- A robot joint's wires pass through its middle, inside a motor shaft that spins at 3,000 rpm. This piece shields them, and carries the output's angle back to a sensor at the rear.
- Datum: the front end, flush with the inner face of the output flange, where it is fixed in a bore of 10.05 mm, 7 mm deep.
- From 23.5 to 26.5 mm a lip seal for a 10 mm shaft runs on it at motor speed. The seal is already in place when this piece is pushed through, rear end first.
- The motor shaft's bore is 11 mm; they may not touch.
- A magnet ring with a push-on hub, bore 9.6 mm and 5 mm long overall, must stop at 96 mm and come off for service.
- A fixed guide, 7.6 mm across, enters the rear end. A board lies at 101.5 mm.
- Six 1.2 mm wires inside.
- 40 a year.

Most of this is a stock size: bright drawn 304 tube, 10 mm outside with a 1 mm wall. Such tube may come 0.1 mm over size, and the flange's bore leaves only 0.05 mm, so each length is gauged first and used only if it measures 10.03 mm or less. Its drawn surface is smooth enough for the lip, which runs at π × 0.01 × 50 = 1.6 m/s, and it doesn't rust under grease. It clears the motor shaft by 0.5 mm all round, and the 8 mm bore takes the wires and the guide.

It is sawn to 101 mm, which leaves 0.5 mm to the board. The front end is bonded into the flange. The play of 0.05 mm over 7 mm would let the tube lean by 0.05 × 101 / 7 = 0.7 mm at the rear end, enough to touch the motor shaft, so the adhesive sets in a jig that holds the rear end within 0.1 mm of the flange's axis.

Only the rear 5 mm are turned, to 9.62 mm. That makes a seat for the ring's springy hub and a shoulder 0.19 mm high at 96 mm, where the ring stops. The wall there is still 0.8 mm. The same reduced end, with a small chamfer, enters the lip seal first, but it doesn't open the lip to the full 10 mm: the shoulder behind it is square, and its sharp edge, 0.19 mm proud, can cut the lip. So the tube must go in with a smooth fitting cap over this end, pushed on up to the shoulder: 9.65 mm bore, 5.2 mm deep, 10.2 mm outside, with a tapered nose. The cap passes through the motor shaft and is pulled off at the rear before the ring goes on.

The part in FreeCAD (millimetres):

```python
"""Large wire tube."""

import FreeCAD as App
import Part
from FreeCAD import Vector

WEB_Z = 0.5
WIRE_TUBE_D = 10
WIRE_TUBE_WALL = 1
WIRE_TUBE_BORE = WIRE_TUBE_D - 2 * WIRE_TUBE_WALL
MAGNET_BORE = 9.6
MAGNET_T = 3
COLLET_L = 2
REAR_T = 7
PILLAR_H = 15

# z runs from the output seam to the cap
rear_z = 80
rear_top = rear_z + REAR_T
board_z = rear_top + PILLAR_H
magnet_z = board_z - MAGNET_T - 2.5


def half_section(points):
    """Face of a turned piece's half section from (radius, z) points."""
    corners = [Vector(r, 0, z) for r, z in points]
    return Part.Face(Part.makePolygon(corners + corners[:1]))


def turned(points):
    return half_section(points).revolve(Vector(0, 0, 0), Vector(0, 0, 1), 360)


def wire_tube_outline():
    """From the encoder's end: the magnet ring's seat, which wears a fitting cap on its way through the inner seal, and its shoulder."""
    seat, r, shoulder = MAGNET_BORE / 2 + 0.01, WIRE_TUBE_D / 2, magnet_z - WEB_Z
    end = shoulder + MAGNET_T + COLLET_L
    return [(seat - 0.15, end), (seat, end - 0.5), (seat, shoulder), (r, shoulder), (r, 0)]


def wire_tube():
    outline = wire_tube_outline()
    return turned([(WIRE_TUBE_BORE / 2, outline[0][1]), *outline, (WIRE_TUBE_BORE / 2, 0)])


result = wire_tube()
Part.show(result)
```
